At the elbow of a TV mount, an upright member turns on a 9.88 mm bolt and carries the front arm. It fills the 64.8 mm between two flat thrust washers, 20 mm in outside diameter, and holds two bushes, each 14.04 mm in diameter and 30 mm long, flush with its ends. The front arm, a mild steel tube 20 mm wide and 30 mm high, is welded to it at middle height and brings in 46 N m of bending, half of which leaves at each end. Nothing may stand more than 11 mm from the bolt's axis, or it would meet the wall before the rest of the elbow. Yearly need: 100,000, for indoor use.

A round shape leaves the same room at every elbow angle and suits a simple coped joint. Mild steel tube welds readily to the arm. At 20 mm outside and 14 mm inside, the wall is 3 mm and the section modulus about 597 mm³, so 23 N m gives 38 MPa.

The outside matches the thrust washers and stays 1 mm inside the limit. The length is 64.8 mm, which leaves 4.8 mm between the two bushes.

The post is sawn from tube with a smaller bore. Welding on one side pulls it out of true, so the bore is opened and reamed to 14 mm only afterwards. Both bushes then line up on the bolt. The bore is masked when the welded arm is powder coated.

The model, in CadQuery:

```python
"""Post."""

import cadquery as cq

THRUST_WASHER = (10.5, 20, 2)
TUBE_H = 30
TUBE_PITCH = 101
BUSH_D = 14
CAP_WALL = 1.1
CAP_H = TUBE_H + 2 * CAP_WALL
POST_D, POST_L = 20, TUBE_PITCH - CAP_H - 2 * THRUST_WASHER[2]

post = (
    cq.Workplane("XY")
    .circle(POST_D / 2)
    .circle(BUSH_D / 2)
    .extrude(POST_L / 2, both=True)
)

result = post
```
